- Role: turns a mop disc at 200 rpm while sliding 3.5 mm up and down, so that a spring can press the mop on the floor.
- Zero: underside of the lower bearing; plus is up. Heights of the spindle are for its lowest position.
- Two ball bearings, bore 5 mm, at 0 to 5 and 6.6 to 11.6 mm.
- Driving gear at 11.9 to 16.9 mm, with a hexagonal bore of 4.17 mm. The spindle hangs on the gear's top face.
- Fixed upper stop at 22.5 mm.
- Disc: hexagonal socket of 7.25 mm, with a magnet whose face is at -11.6 mm. Users pull the disc off.
- Spring: 6.4 mm outside, 5.3 mm inside, between lower bearing and spindle, 7.6 mm long; with the disc's weight it presses the mop down with up to 7.7 N.
- Torque: up to 0.33 N m. Its lower end gets wet.
- Quantity: 400,000 a year.

The disc hangs on a magnet, so the spindle must be magnetic steel. Headed cold from wire, it gets both hexagons without machining; then the journal is ground, the end tapped and the whole zinc-plated.

The head is 7 mm across flats and 4 mm long: it drives the disc below and seats the spring on top. The journal is 4.98 mm over its zinc, so it slides in the bearings with 0.02 mm of play. It is ground to 4.97 mm, since 5 µm of zinc adds 0.01 mm to the diameter. Above it a 4.1 mm hexagon slides in the gear. At 0.33 N m its torsion is about 330 / 13 = 25 MPa.

The step between journal and hexagon is the tight spot. At the top of the travel it stops 0.1 mm below the gear. At the bottom only 1.3 mm of journal is left in the upper bearing, which I accept because the mop then hangs free.

An M2 thread in the end takes a screw and a 0.5 mm washer that rest on the gear. With a 1.6 mm screw head they leave the 3.5 mm to the upper stop.

CAD program (FreeCAD, mm):

```python
"""Mop spindle."""

import math

import FreeCAD as App
import Part
from FreeCAD import Vector

THIN = 1.6
LEAD_IN = 0.4
OUTPUT_FACE = 5
BEARING = (5, 11, 5)
HEAD_AF = 7
MOP_CASE_Z = 26.2
MOP_PRESS = 2
MOP_FLOAT = 3.5
MOP_HEAD = (6.6, 10.6)


def polar(r, angle, centre=(0, 0)):
    return centre[0] + r * math.cos(math.radians(angle)), centre[1] + r * math.sin(math.radians(angle))


def hexagon(across, z):
    points = [Vector(*polar(across / math.sqrt(3), 60 * k), z) for k in range(6)]
    return Part.Face(Part.makePolygon(points + points[:1]))


SPINDLE_Z = MOP_CASE_Z - 2 * BEARING[2]
SHANKS = {"mop": 2 * BEARING[2] + THIN + 0.2 + MOP_PRESS - MOP_FLOAT}
SLIDING_JOURNAL = 4.98
SLIDING_AF = 4.1
SPINDLE_END = 2 * BEARING[2] + THIN + 0.3 + OUTPUT_FACE + MOP_PRESS
SPINDLE_HEAD, SPINDLE_TAP = [z - SPINDLE_Z for z in MOP_HEAD], (4.4, 5.4)  # M2: depth of thread and of hole


def axle(shank, head, journal, key, end):
    """A headed axle: hexagon head, round shank, and a hexagon for the gear; shank and gear hexagon each end in a lead-in."""
    corner = key / math.sqrt(3)
    head_hexagon = hexagon(HEAD_AF, head[0]).extrude(Vector(0, 0, head[1] - head[0]))

    key_hexagon = hexagon(key, shank).extrude(Vector(0, 0, end - shank))
    tip = corner - 0.5
    key_hexagon = key_hexagon.common(Part.makeCone(tip + end - shank, tip, end - shank, Vector(0, 0, shank)))

    round_shank = Part.makeCylinder(journal / 2, shank - LEAD_IN - head[1], Vector(0, 0, head[1]))
    lead_in = Part.makeCone(journal / 2, corner + 0.01, LEAD_IN, Vector(0, 0, shank - LEAD_IN))
    return head_hexagon.multiFuse([round_shank, lead_in, key_hexagon]).removeSplitter()


def make_mop_spindle():
    """It slides in its bearings and its gear, greased; a screw and washer on its end keep it in.
    At its lowest position, z = 0 here lies 2 mm under the lower bearing: take 2 mm off a height here to get the brief's."""
    spindle = axle(SHANKS["mop"], SPINDLE_HEAD, SLIDING_JOURNAL, SLIDING_AF, SPINDLE_END)
    for d, depth in zip((2, 1.6), SPINDLE_TAP):
        spindle = spindle.cut(Part.makeCylinder(d / 2, depth, Vector(0, 0, SPINDLE_END - depth)))
    return spindle.removeSplitter()


result = make_mop_spindle()
Part.show(result)
```
